Two thermostat bulbs and one sleeved thermal link, each a cylinder 6 mm in diameter and 66 mm long, must be kept in firm contact with the flat heater plates of a vacuum oven, because a sensor that lifts off reads cold and lets the oven overheat. Taking the cylinder's axis and mid-length as datum, a strip heater 8 mm high begins 7.5 mm to one side; on the other side two M6 studs stand 16 mm from the axis, 18 mm each way along it, and the plate ends at 27 mm. The plate works at about 235 °C and may reach 343 °C in a fault, and the sensor must come out for replacement; 1,800 of these are needed a year, all the same.

The sensor needs steady pressure through years of heating and cooling, so the holder is itself a spring: 0.5 mm stainless spring steel 301, laser cut and folded.

Its channel is made slightly too small. Inside it is 5.8 mm wide and 5.6 mm high when free. A 6 mm cylinder spreads the legs by 0.2 mm and lifts the roof by 0.4 mm, and once the foot is bolted down the roof presses it onto the plate. 

All the fixing is on one side, since the heater leaves only 4.1 mm beyond the free leg. That leg ends 1 mm above the plate, so it can't touch down and take the pressure off the bulb. The foot reaches 25 mm from the axis, inside the plate's edge. Its two 8 mm holes leave 1 mm round the studs, so the clip can settle on the cylinder before the nuts are tightened. It is 54 mm long and grips most of the sensor.

The model, in build123d:

```python
"""Bulb bracket. Spring clip, drawn free, that presses a 6 mm bulb or sleeved link against the hot face.

The hot face is z = 0. The cylinder lies along x, with its middle at x = 0 and its axis 3 mm above the origin; the studs are on the +y side.
"""

from build123d import *

SHEET = 1.2
WELD_STUD_HOLE = 8
BULB_D = 6
SADDLE_L, SADDLE_T, SADDLE_R, SADDLE_PINCH, SADDLE_SQUEEZE, SADDLE_STUDS = 54, 0.5, 2, 0.2, 0.4, [(-18, 16), (18, 16)]
Z = Vector(0, 0, 1)


def at_x(x):
    """The plane across x; its sketch axes are y and z."""
    return Plane.YZ.offset(x)


def at_z(z):
    return Plane.XY.offset(z)


def folded(plane, line, t=SHEET, r=None):
    """Section of a sheet with square folds of inside radius r: one face follows the line, the metal lies to its left."""
    r, face = r or t, [Vector(p) for p in line]
    lefts = [Z.cross(b - a).normalized() for a, b in zip(face, face[1:])]
    back = [face[0] + lefts[0] * t, *(p + (a + b) * t for p, a, b in zip(face[1:], lefts, lefts[1:])), face[-1] + lefts[-1] * t]
    with BuildSketch(plane) as section:
        Polygon(*face, *reversed(back), align=None)
        for k, (a, b) in enumerate(zip(lefts, lefts[1:]), 1):
            outside, inside = (face[k], back[k]) if a.cross(b).Z > 0 else (back[k], face[k])
            fillet(section.vertices().sort_by_distance(inside)[0], r)
            fillet(section.vertices().sort_by_distance(outside)[0], r + t)
    return section.sketch


def holes(plane, places, d, depth=4):
    """Holes square to a plane in the piece being built, that deep to each side."""
    with Locations(plane), Locations(*places):
        Hole(d / 2, depth)


high, r = BULB_D - SADDLE_SQUEEZE, (BULB_D - SADDLE_PINCH) / 2
with BuildPart() as part:
    extrude(folded(at_x(0), [(-r, 1), (-r, high), (r, high), (r, 0), (SADDLE_STUDS[0][1] + 9, 0)], SADDLE_T, SADDLE_R), SADDLE_L / 2, both=True)
    holes(at_z(0), SADDLE_STUDS, WELD_STUD_HOLE)

result = part.part
```
